An upright stands at each corner of a field robot's welded body frame and joins its floor to its top frame.

- Datum: top of the 2 mm steel floor plate. The underside of the top rail is 311 mm above it.
- The rails above and below are 30 mm square steel tube. The upright's two outer faces must lie flush with them, as flat panels cover both.
- Panels are held by 4.2 mm tapping screws on the centreline of each outer face, 70.5 and 240.5 mm above the datum.
- Load: at worst 1.0 kN downward, from the arm, a crate and the arm's tilting moment.
- Outdoors, with dust and light rain.
- 12 a year.

The load is small, so the panels and rails set the shape. A 30 mm square tube matches the rails and brings both outer faces flush. With a 2 mm wall it has about 217 mm² of section, and 1.0 kN gives under 5 MPa.

The wall is there for the screws: 2 mm of steel holds more than one turn of a 4.2 mm tapping thread, so no nuts are needed inside a closed tube.

It is S235, sawn square to 311 mm and welded at both ends. The welds on the outer faces are ground flush, so that the panels lie flat. Each outer face has two 3.3 mm pilot holes, 85 mm above and below the middle. They are drilled through a template after welding, so that weld distortion doesn't shift them from the panels' holes. Powder coating follows. The two inner faces stay plain.

The model, in FreeCAD:

```python
"""Corner post. z = 0 is its middle, 155.5 mm above the top of the floor plate; its outer faces look toward -y and +x."""

import FreeCAD as App
import Part
from FreeCAD import Vector

PILOT = 3.3  # for 4.2 tapping screws
TUBE = 30
TUBE_WALL = 2
TUBE_R = 3
FRAME_LOW = 245
FRAME_TOP = 618
PLATE = 2
FLOOR_Z = FRAME_LOW + TUBE + PLATE
POST_L = FRAME_TOP - TUBE - FLOOR_Z
POST_SCREWS = (-85, 85)
SIDE = Vector(0, -1, 0)  # its normal points to -y


def rounded_bar(side, r, length):
    bar = Part.makeBox(side, side, length, Vector(-side / 2, -side / 2, -length / 2))
    upright = [e for e in bar.Edges if e.BoundBox.ZLength > length / 2]
    return bar.makeFillet(r, upright)


def square_tube(side, r, length):
    outer = rounded_bar(side, r, length)
    inner = rounded_bar(side - 2 * TUBE_WALL, r - TUBE_WALL, length)
    return outer.cut(inner)


FACE_X = Vector(1, 0, 0)

post = square_tube(TUBE, TUBE_R, POST_L)
for face in (SIDE, FACE_X):
    for z in POST_SCREWS:
        start = face * (TUBE / 2 - 3) + Vector(0, 0, z)
        post = post.cut(Part.makeCylinder(PILOT / 2, 3, start, face))

result = post
Part.show(result)
```
